Datum: wall plane z = 0, body centre x = y = 0; the switch lies toward −x. Sizes in mm.

- Job: white body of a switch-pressing robot, stuck to a wall plate.
- Below: adhesive pad 30 x 30 x 1.
- Gearbox: 32.6 wide, x −12.6 (nose −16.3) to −3.8, underside z 2.7. Two ears rest at (−14.4, ±13.4), z 10.5; 1.7 thread-forming screws reach 4 below.
- Shaft: 6.2 diameter, leaves toward −x at z 13.6.
- Cell: 17 x 26.5 x 8, centred at x 7.
- Board: underside z 22.8, rear edge x 16.7.
- Rear face (y, z): USB-C (1, 21.2), reset (9.7, 21.15), light (−7.7, 22.4).
- Lid: seats at z 25.3. Hooks 3 wide catch at z 18.8 (front y ±7, sides x 7); legs 3 wide catch at z 6.65 (sides x 0).
- Load: 10 N away from the wall at (−30.6, ±20.8).
- Dry rooms; 60,000 a year; at most 40 square.

The load tips the gearbox about its rear foot: 10 × 26.8 / 10.6 = 25 N on the two screws, and the sideways offset brings the worse one to about 20 N. So each screw gets a boss merged into the wall, a saddle carries the gearbox's back, and two ribs on each side wall hold its faces with 0.05 mm of play.

I mould it in white ABS as a cup drawn upward, with 1.5 mm walls and flats that lean 1.4°.

The lid's legs need square ledges, which would be undercuts. Windows running from each ledge down through the underside let the mould form them directly, and a pin can free the legs there. The hooks' pockets are only about 0.25 mm deep with 30° roofs, so they strip off the core.

The shaft hole is 6.7 mm, which leaves the shaft 0.25 mm all round. Around the USB-C opening a 0.4 mm relief takes the plug's grip, and a dish leads a pen to the reset.

The model, in FreeCAD:

```python
"""Shell."""

import math
import FreeCAD as App
import Part
from FreeCAD import Vector

DRAFT = 0.6  # degrees, on ribs, bosses and small mouldings
LEAD_IN = 0.3
WIDTH = 37  # over the flats, at the seam
SEAM_Z = 25.3
SEAM_R = 7.5  # corner radius at the seam
SHELL_DRAFT = 1.4  # degrees
BULGE = 1.2  # the pillow stands this far beyond the flats
CREST_Z, CREST_STEP = 21, 0.06  # the corners are fullest here, and the mould's parting leaves a line across them
HEEL_Z, HEEL_R = 7.3, 5.3  # start and radius of the lower rounding
HEEL_ANGLE, ROOM_HEEL_ANGLE = 44, 54  # outside and inside, the rounding runs out into a bevel toward the underside
FOOT_W, FOOT_R = 30.5, 6.5  # the flat underside
WALL = 1.5
ROOM_R = 5  # inside corner radius at the seam
AXIS_Z = 13.6
SHAFT_HOLE_D, SHAFT_HOLE_CHAMFER = 6.7, 0.15
TAPE_T = 1
FLOOR_Z = TAPE_T + WALL
ROOM_W = WIDTH - 2 * WALL
RIB_T = 1
GUIDE_Y, GUIDE_TOP, GUIDE_PLAY = 15.4, 21.5, 0.05  # the gearbox stands in a slot between two ribs of each side wall, and tips neither way
LEDGE_X, LEDGE_Y = 16.05, 5.6  # ribs under the board's rear edge, on each side of the charging socket
SADDLE_W, SADDLE_L, KERB_H = 1.5, 12, 2  # the gear housing's back rests on the saddle, and its foot stands against the kerb
PRY_Y, PRY_W, PRY_H, PRY_DEPTH = -8.5, 6, 0.6, 0.8  # notch in the rear seam, for a blade that lifts the lid
BOSS_X, BOSS_Y, BOSS_D, BOSS_TOP, BOSS_DEPTH = -14.4, 13.4, 3.4, 10.5, 5.5  # carry the gearbox
LIP_PLAY = 0.1
LIP_H = 1.2
HOOK_W = 3
HOOK_L = 8
HOOK_AT = 7
BARB_L = 1.5
CATCH_DEPTH, CATCH_ANGLE, CATCH_PLAY, CATCH_GRIP = 0.25, 30, 0.25, 0.02  # pockets for the barbs; the angle is their roofs' to the pull
LATCH_X = 0
LATCH_Z = 6.8
LATCH_BARB = 0.45
LATCH_PLAY = 0.05
WINDOW_W, WINDOW_Z = 1, 3.7  # a pin frees each leg through its window in the underside
SPLIT_X = -11.5
CASE_BOTTOM = -10.9
CASE_DEPTH = 6.4
BACK_T = 1.3
COVER_T = 1.1
PILOT_D = 1.35
CLEARANCE_D = 1.9
BOARD_Z = 22.8
USB_W = 8.94
USB_H = 3.2
USB_Y = 1  # beside the motor's end
USB_PLAY, RELIEF_W, RELIEF_H, RELIEF_R, RELIEF_DEPTH = 0.2, 12.6, 6.6, 2, 0.4  # the relief takes a USB-C plug's 12.35 x 6.5 grip
RESET_Y = 9.7
RESET_H = 3.3
RESET_HOLE_D, DISH_D, DISH_DEPTH = 2.2, 3.8, 0.55  # leads a pen's tip to the button
LIGHT_Y, LIGHT_D, LIGHT_DROP = 2 * USB_Y - RESET_Y, 1, 0.4  # the blue light
CORNER = WIDTH / 2 - SEAM_R  # the pillow's corners turn about (CORNER, CORNER)
BACK = CASE_DEPTH + BACK_T  # the motor's and the sensor's seat
BACK_X = SPLIT_X + BACK
SADDLE_TOP = AXIS_Z + CASE_BOTTOM + (BACK_X - SADDLE_W - SPLIT_X) * math.tan(math.radians(DRAFT))


def tan(degrees):
    return math.tan(math.radians(degrees))


def polar(radius, degrees, centre=(0, 0)):
    return centre[0] + radius * math.cos(math.radians(degrees)), centre[1] + radius * math.sin(math.radians(degrees))


def lean(z):
    """How far the shell's walls have drawn in at height z."""
    return (SEAM_Z - z) * tan(SHELL_DRAFT)


def rectangle(x, y, z, width, length, radius=0):
    """A level outline about (x, y), with sharp or rounded corners."""
    a, b = width / 2, length / 2
    signs = ((1, 1), (-1, 1), (-1, -1), (1, -1))
    if radius == 0:
        points = [Vector(x + i * a, y + j * b, z) for i, j in signs]
        return Part.makePolygon(points + points[:1])
    edges = []
    last = Vector(x + a, y - b + radius, z)
    for n, (i, j) in enumerate(signs):
        centre = (x + i * (a - radius), y + j * (b - radius))
        start, middle, end = [Vector(*polar(radius, 90 * n + turn, centre), z) for turn in (0, 45, 90)]
        edges += [Part.LineSegment(last, start).toShape(), Part.Arc(start, middle, end).toShape()]
        last = end
    return Part.Wire(edges)


def drafted_block(x, y, width, length, top, bottom, radius=0, draft=DRAFT):
    """A block of the given size at its top, widening downward by the draft."""
    flare = (top - bottom) * tan(draft)
    foot_radius = radius + flare if radius else 0
    foot = rectangle(x, y, bottom, width + 2 * flare, length + 2 * flare, foot_radius)
    return Part.makeLoft([foot, rectangle(x, y, top, width, length, radius)], True, True)


def pillow(profile, corner):
    """A half profile (radius, height), carried round a square whose corners turn about (corner, corner)."""
    section = profile.translated(Vector(corner, corner, 0))
    turned = section.revolve(Vector(corner, corner, 0), Vector(0, 0, 1), 90)
    straight = section.extrude(Vector(0, -2 * corner, 0))
    heights = [v.Z for v in profile.Vertexes]
    bottom, top = min(heights), max(heights)
    core = Part.makeBox(2 * corner, 2 * corner, top - bottom, Vector(-corner, -corner, bottom))
    sides = [s.rotated(Vector(0, 0, 0), Vector(0, 0, 1), angle) for angle in (0, 90, 180, 270) for s in (turned, straight)]
    return core.multiFuse(sides).removeSplitter()


def heel(radius, angle):
    """A point on a lower rounding that is concentric with the shell's."""
    r, z = polar(radius, -angle, (SEAM_R + BULGE - lean(HEEL_Z) - HEEL_R, HEEL_Z))
    return Vector(r, 0, z)


def shell_flats():
    return drafted_block(0, 0, WIDTH, WIDTH, SEAM_Z, 0, draft=-SHELL_DRAFT)


def shell_skin():
    start, middle, end = heel(HEEL_R, 0), heel(HEEL_R, HEEL_ANGLE / 2), heel(HEEL_R, HEEL_ANGLE)
    crest, rim = Vector(SEAM_R + BULGE - lean(CREST_Z), 0, CREST_Z), Vector(SEAM_R + 0.05, 0, SEAM_Z)
    step = crest - Vector(CREST_STEP, 0, 0)
    # the upper arc leaves the step along the shell's draft
    chord = rim - step
    turn = math.degrees(math.atan2(-chord.x, chord.z)) - SHELL_DRAFT
    bow = (step + rim) * 0.5 + Vector(chord.z, 0, -chord.x) * (tan(turn / 2) / 2)
    edges = Part.makePolygon([rim, Vector(0, 0, SEAM_Z), Vector(0, 0, end.z), end]).Edges
    edges.append(Part.Arc(end, middle, start).toShape())
    edges += Part.makePolygon([start, crest, step]).Edges
    edges.append(Part.Arc(step, bow, rim).toShape())
    profile = Part.Face(Part.Wire(edges))
    width = 2 * (CORNER + end.x)
    foot = Part.makeLoft([
        rectangle(0, 0, TAPE_T, FOOT_W, FOOT_W, FOOT_R),
        rectangle(0, 0, end.z, width, width, end.x),
    ], True, True)
    return foot.fuse(pillow(profile, CORNER)).removeSplitter().common(shell_flats())


def rounding(before, at, after, radius):
    """Start, middle and end of the arc that rounds a profile's corner."""
    u, v = (before - at).normalize(), (after - at).normalize()
    half = u.getAngle(v) / 2
    reach = radius / math.tan(half)
    inward = (u + v).normalize()
    return at + u * reach, at + inward * (radius / math.sin(half) - radius), at + v * reach


def shell_room():
    end = heel(HEEL_R - WALL, ROOM_HEEL_ANGLE)
    corner = ROOM_W / 2 - ROOM_R
    foot_r = end.x - (end.z - FLOOR_Z) * tan(ROOM_HEEL_ANGLE) + CORNER - corner
    knee_z = FLOOR_Z + (ROOM_R - lean(HEEL_Z) - foot_r) / tan(ROOM_HEEL_ANGLE)
    middle, foot, knee = Vector(0, 0, FLOOR_Z), Vector(foot_r, 0, FLOOR_Z), Vector(ROOM_R - lean(knee_z), 0, knee_z)
    rim = Vector(ROOM_R, 0, SEAM_Z)
    lower, upper = rounding(middle, foot, knee, WALL), rounding(foot, knee, rim, WALL)
    edges = Part.makePolygon([upper[2], rim, Vector(0, 0, SEAM_Z), middle, lower[0]]).Edges
    edges.append(Part.Arc(*lower).toShape())
    edges.append(Part.LineSegment(lower[2], upper[0]).toShape())
    edges.append(Part.Arc(*upper).toShape())
    return pillow(Part.Face(Part.Wire(edges)), corner)


def gearbox_seat():
    """Two ribs on each side wall, snug at the height of the gearbox's ears; a kerb and a saddle on the floor."""
    front, rear = SPLIT_X - COVER_T - GUIDE_PLAY, BACK_X + GUIDE_PLAY
    flare = (GUIDE_TOP - BOSS_TOP) * tan(DRAFT)
    blocks = [Part.makeBox(RIB_T, SADDLE_L, WALL + KERB_H, Vector(rear, -SADDLE_L / 2, TAPE_T))]
    for x in (front - flare - RIB_T / 2, rear + flare + RIB_T / 2):
        for side in (-1, 1):
            blocks.append(drafted_block(x, side * (GUIDE_Y + WALL), RIB_T, 2 * WALL, GUIDE_TOP, TAPE_T))
    seat = []
    for block in blocks:
        mouths = [
            e for e in block.Edges
            if e.BoundBox.XLength < 0.01 and e.BoundBox.ZLength < 0.01
            and front - RIB_T / 2 < e.CenterOfMass.x < rear + RIB_T / 2
            and e.CenterOfMass.z > FLOOR_Z
        ]
        seat.append(block.makeChamfer(LEAD_IN, mouths))
    saddle_w = SADDLE_W + GUIDE_PLAY
    seat.append(Part.makeBox(saddle_w, SADDLE_L, WALL, Vector(rear - saddle_w, -SADDLE_L / 2, SADDLE_TOP - WALL)))
    return seat


def shell_fittings():
    """Bosses and ribs, each standing down from its top into the wall."""
    fittings = []
    for side in (-1, 1):
        fittings.append(drafted_block(BOSS_X - BOSS_D / 2, side * (BOSS_Y + BOSS_D / 2), 2 * BOSS_D, 2 * BOSS_D, BOSS_TOP, TAPE_T, BOSS_D / 2))
        fittings.append(drafted_block(LEDGE_X + WALL, USB_Y + side * LEDGE_Y, 2 * WALL, RIB_T, BOARD_Z, TAPE_T))
    fittings += gearbox_seat()
    return fittings[0].multiFuse(fittings[1:]).removeSplitter()


def boss_holes():
    """Pilot holes, countersunk at the bosses' tops."""
    holes = []
    for side in (-1, 1):
        top = Vector(BOSS_X, side * BOSS_Y, BOSS_TOP)
        pilot = Part.makeCylinder(PILOT_D / 2, BOSS_DEPTH, top, Vector(0, 0, -1))
        sink = Part.makeCone(CLEARANCE_D / 2, 0, CLEARANCE_D / 2, top, Vector(0, 0, -1))
        holes.append(pilot.fuse(sink))
    return holes


def shaft_hole():
    face = -WIDTH / 2 + lean(AXIS_Z)
    r, mouth = SHAFT_HOLE_D / 2, SHAFT_HOLE_CHAMFER
    points = [(face - 1, 0), (face + 2, 0), (face + 2, r), (face + mouth, r), (face - 1, r + mouth + 1), (face - 1, 0)]
    profile = Part.Face(Part.makePolygon([Vector(x, y, AXIS_Z) for x, y in points]))
    return profile.revolve(Vector(0, 0, AXIS_Z), Vector(1, 0, 0), 360)


def rounded_opening(x, y, z, depth, width, height, radius):
    """Runs rearward from x, centred on (y, z)."""
    box = Part.makeBox(depth, width, height, Vector(x, y - width / 2, z - height / 2))
    return box.makeFillet(radius, [e for e in box.Edges if e.BoundBox.XLength > depth / 2])


def rear_openings():
    """For the charging socket, the reset button and the light."""
    usb_z, button_z = BOARD_Z - USB_H / 2, BOARD_Z - RESET_H / 2
    inside = ROOM_W / 2 - 0.5
    rearward = Vector(1, 0, 0)
    return [
        rounded_opening(inside, USB_Y, usb_z, 2 * WALL, USB_W + 2 * USB_PLAY, USB_H + 2 * USB_PLAY, USB_H / 2 - USB_PLAY),
        Part.makeCylinder(RESET_HOLE_D / 2, 2 * WALL, Vector(inside, RESET_Y, button_z), rearward),
        Part.makeCylinder(LIGHT_D / 2, 2 * WALL, Vector(inside, LIGHT_Y, BOARD_Z - LIGHT_DROP), rearward),
        rounded_opening(WIDTH / 2 - lean(usb_z) - RELIEF_DEPTH, USB_Y, usb_z, 1, RELIEF_W, RELIEF_H, RELIEF_R),
        Part.makeCone(DISH_D / 2 - DISH_DEPTH, DISH_D / 2 + DISH_DEPTH, 2 * DISH_DEPTH,
                      Vector(WIDTH / 2 - lean(button_z) - DISH_DEPTH, RESET_Y, button_z), rearward),
    ]


def catch_pockets():
    """Shallow, with roofs that slope as gently as the barbs do: the shell strips off its core, and the lid can be prised off."""
    top = SEAM_Z - HOOK_L + BARB_L
    wall, deep, foot = hook_face(HOOK_L - BARB_L) - CATCH_GRIP, ROOM_W / 2 - lean(top) + CATCH_DEPTH, top - BARB_L - CATCH_PLAY
    points = [(wall, top), (wall - CATCH_DEPTH, top), (wall - CATCH_DEPTH, foot), (deep, foot), (deep, top - (deep - wall) / tan(CATCH_ANGLE)), (wall, top)]
    half = HOOK_W / 2 + CATCH_PLAY
    pocket = Part.Face(Part.makePolygon([Vector(x, -half, z) for x, z in points])).extrude(Vector(0, 2 * half, 0))
    pockets = []
    for side in (-1, 1):
        for angle, place in ((180, Vector(0, side * HOOK_AT, 0)), (side * 90, Vector(HOOK_AT, 0, 0))):
            pockets.append(pocket.rotated(Vector(0, 0, 0), Vector(0, 0, 1), angle).translated(place))
    return pockets


def latch_windows():
    """Each runs from a ledge down through the underside, so that the ledge is no undercut."""
    outer = ROOM_W / 2 - lean(LATCH_Z) + LATCH_BARB - LATCH_PLAY
    length = HOOK_W + 2 * CATCH_PLAY
    windows = []
    for side in (-1, 1):
        windows.append(drafted_block(LATCH_X, side * (outer - WINDOW_W / 2), length, WINDOW_W, LATCH_Z, 0))
        # the wall ends square beside the window
        windows.append(drafted_block(LATCH_X, side * (outer - WINDOW_W / 4 + WALL / 2), length, WALL, WINDOW_Z, 0))
    return windows


def hook_face(depth):
    """A hook's outer face, that far below the seam."""
    return ROOM_W / 2 - LIP_PLAY - LIP_H * tan(SHELL_DRAFT) - (depth - LIP_H) * tan(DRAFT)


hollow = shell_room().cut(shell_fittings()).removeSplitter()
shell = shell_skin().cut(hollow).removeSplitter()
pry_notch = Part.makeBox(2 * PRY_DEPTH, PRY_W, 2 * PRY_H, Vector(WIDTH / 2 - PRY_DEPTH, PRY_Y - PRY_W / 2, SEAM_Z - PRY_H))
for opening in boss_holes() + [shaft_hole()] + rear_openings() + catch_pockets() + latch_windows() + [pry_notch]:
    shell = shell.cut(opening)

result = shell.removeSplitter()
Part.show(result)
```
